A field robot's 32 kg battery stands in a shallow tray on the steel deck. The tray stops it from sliding; this part holds it down.

Datum: the deck's top, under the battery's middle.

- The battery is 330 mm long (x) and 300 mm wide (y). Its top must be held at 237.5 mm, which presses it into a foam mat.
- The tray is 342 mm long outside and 30 mm high.
- Three terminals of 28 mm diameter stand on the lid, at x -120, y ±100 and at x 120, y 100.
- Four M6 threads in the deck lie at x ±193, y ±17.
- Two rows of 20 mm wide stick-on cable clips run along the top, at y ±17.
- Upward load over bumps: 3 g, or 940 N.
- It comes off with hand tools when the battery is changed.
- One per robot, 30 a year.

One strap over the battery's middle meets all of this and keeps clear of the terminals. It is laser-cut from 2 mm sheet, folded four times and powder coated, so it needs no tool of its own.

The strap is 60 mm wide, since the two rows of clips reach 27 mm to each side. Its legs stand 348 mm apart inside, which clears the tray by 3 mm at each end. The inside height of 237.5 mm sets the squeeze on the foam.

The feet are the weak place. Each takes 470 N, with its screws 18 mm from the leg, and bends most along the screw row, where the two 7 mm holes leave 46 mm of width: 470 x 18 / (46 x 2² / 6) = 276 MPa. S235 would yield, so I use S355.

The 7 mm holes give the M6 screws some play for folding errors. Four screws free the battery.

CAD program (CadQuery, mm):

```python
"""Battery clamp."""

import cadquery as cq

BATTERY = (330, 300, 230)
SHEET_T = 2
MAT_T = 8
MAT_SQUEEZE = 2.5
CLAMP_W, CLAMP_SPAN, CLAMP_FOOT, CLAMP_BOLTS = 60, 348, 32, 34

half, top = CLAMP_SPAN / 2, SHEET_T + MAT_T - MAT_SQUEEZE + BATTERY[2]
inner, outer = SHEET_T, 2 * SHEET_T  # bend radii

blank = (
    cq.Workplane("XZ")
    .moveTo(0, top)
    .lineTo(half - inner, top)
    .tangentArcPoint((inner, -inner))
    .lineTo(half, outer)
    .tangentArcPoint((outer, -outer))
    .lineTo(half + CLAMP_FOOT, 0)
    .lineTo(half + CLAMP_FOOT, SHEET_T)
    .lineTo(half + SHEET_T + inner, SHEET_T)
    .tangentArcPoint((-inner, inner))
    .lineTo(half + SHEET_T, top + SHEET_T - outer)
    .tangentArcPoint((-outer, outer))
    .lineTo(0, top + SHEET_T)
    .close()
    .extrude(CLAMP_W / 2, both=True)
    .mirror("YZ", union=True)
)

screws = (
    cq.Workplane("XY")
    .rarray(CLAMP_SPAN + CLAMP_FOOT + 6, CLAMP_BOLTS, 2, 2)
    .circle(7 / 2)
    .extrude(6, both=True)
)

result = blank.cut(screws)
```
